Design the panel that closes the back of a control cabinet with 220 V switchgear inside; 50 are needed a year. It sits in an aluminium frame with a clear opening of 816 x 500 mm, whose slots are 8.2 mm wide and 12.5 mm deep all round, and the cabinet may warm by 25 K. Measured from the middle of the opening and seen from inside, it passes an M16 cable gland at 380 mm right and another at 380 mm left, both 200 mm down, and carries outside a 0.3 kg air filter-regulator, turned by hand, on two M4 screws 60 mm apart about a point 260 mm left and 150 mm up.

A metal panel beside mains wiring would need an earth bond. I use flame-retardant ABS V0, 8 mm thick, which fills the 8.2 mm slot without rattling and is stiff enough for a hand on the regulator.

Slot bottom to slot bottom is 841 x 525 mm. ABS grows about 0.07 mm per metre and kelvin more than the aluminium frame, so 25 K adds 0.84 x 0.07 x 25 = 1.5 mm across the width. I cut the sheet 2 mm short both ways, to 839 x 523 mm. It stands in the lower slot and still has 10.5 mm of bite at the top.

The outline is a plain rectangle, and the frame holds it without screws. It is cut on a router, because a laser would melt and char ABS this thick and give off poisonous fumes. The gland holes are 16.5 mm; the regulator's small 4.5 mm holes are drilled.

CAD program (build123d, mm):

```python
"""Rear panel."""

from functools import cache
from math import dist
from build123d import *

CLEARANCE = {3: 3.4, 4: 4.5, 5: 5.5, 6: 6.6}
LEAD_IN = 0.4
TOP = 700  # the polished top above the floor
TOP_T = 1.5
DECK_T = 6  # tapped plate under the polished sheet
PROFILE = 40
SLOT_DEPTH = 12.5
LEG_X = 428
LEG_L = 615
FRAME_TOP = TOP - TOP_T - DECK_T
LEG_FOOT = FRAME_TOP - LEG_L
UPPER_RAIL, LOWER_RAIL = FRAME_TOP - PROFILE / 2, LEG_FOOT + 55
LONG_RAIL_L = 2 * LEG_X - PROFILE
OPENING = UPPER_RAIL - LOWER_RAIL - PROFILE
PANEL_T = 8  # side and rear panels
PANEL_ROOM = 2  # a plastic panel stands in its lower slot, and has so much room to grow in width and in height
AIR_SET_FIX = 30
MAINS_INLET, AIR_INLET, AIR_SET_AT = (380, -200), (-380, -200), (-260, 150)  # on the rear panel
WAYS = {"+X": (1, 0, 0), "-X": (-1, 0, 0), "+Y": (0, 1, 0), "-Y": (0, -1, 0), "+Z": (0, 0, 1), "-Z": (0, 0, -1)}
CUT = Mode.SUBTRACT


def span(size):
    """From and to: a single size lies about the middle."""
    return tuple(sorted(size)) if isinstance(size, tuple) else (-size / 2, size / 2)


def aim(point, z="+Z", x=None):
    """A place whose z points one way, and its x another."""
    z = WAYS.get(z, z)
    return Location(Plane(point, WAYS.get(x, x) or ((0, 1, 0) if abs(z[0]) == 1 else (1, 0, 0)), z))


def on(face, level, points=((0, 0),)):
    """Places on a face, z outward. A face is a plane, or a way with the other two coordinates in their order."""
    if isinstance(face, Plane):
        return [Location(face) * Pos(u, v, level) for u, v in points]
    k = "XYZ".index(face[1])
    return [aim((*p[:k], level, *p[k:]), face) for p in points]


def outline(points):
    """A closed sketch through corners; a third number rounds that corner."""
    with BuildSketch() as sketch:
        Polygon(*[p[:2] for p in points], align=None)
        for radius in {p[2] for p in points if len(p) > 2}:
            fillet([v for v in sketch.vertices() if any(p[2:] == (radius,) and dist(p[:2], (v.X, v.Y)) < 1e-6 for p in points)], radius)
    return sketch.sketch


def plate(u, v, radius=0, bevel=0):
    """A rectangle with rounded or bevelled corners."""
    (u0, u1), (v0, v1) = span(u), span(v)
    with BuildSketch() as sketch:
        with Locations(((u0 + u1) / 2, (v0 + v1) / 2)):
            Rectangle(u1 - u0, v1 - v0)
        if radius:
            fillet(sketch.vertices(), radius)
        if bevel:
            chamfer(sketch.vertices(), bevel)
    return sketch.sketch


def prism(sketch, axis, size, mode=Mode.ADD):
    """Extrudes a sketch, or an outline's corners, along an axis."""
    low, high = span(size)
    plane = {"X": Plane.YZ.offset(low), "Y": Plane.XZ.offset(-low), "Z": Plane.XY.offset(low)}[axis]
    extrude(plane * (outline(sketch) if isinstance(sketch, list) else sketch), high - low, dir=WAYS["+" + axis], mode=mode)


def block(x, y, z, mode=Mode.ADD):
    prism(plate(x, y), "Z", z, mode)


def hole(places, d, depth, kind="drilled", pitch=None):
    """Round holes; a seat gets its lead-in. Kind and pitch tell the shop which tools make them."""
    with Locations(*places):
        Cylinder(d / 2, depth, align=(Align.CENTER, Align.CENTER, Align.MAX), mode=CUT)
        if kind in ("reamed", "bored"):
            Cone(d / 2 - LEAD_IN, d / 2 + LEAD_IN, 2 * LEAD_IN, align=(Align.CENTER, Align.CENTER, Align.MAX), mode=CUT)


def frame_panel(rail_length):
    """About the middle of its opening."""
    reach = OPENING / 2 + SLOT_DEPTH
    block(rail_length + 2 * SLOT_DEPTH - PANEL_ROOM, (-reach, reach - PANEL_ROOM), PANEL_T)


@cache
def make_rear_panel():
    with BuildPart() as panel:
        frame_panel(LONG_RAIL_L)
        hole(on("+Z", PANEL_T / 2, [MAINS_INLET, AIR_INLET]), 16.5, PANEL_T)
        hole(on("+Z", PANEL_T / 2, either_side(AIR_SET_AT, du=AIR_SET_FIX)), CLEARANCE[4], PANEL_T)
    return panel.part


def either_side(centre, du=0, dv=0):
    return [(centre[0] + s * du, centre[1] + s * dv) for s in (-1, 1)]


result = make_rear_panel()
```
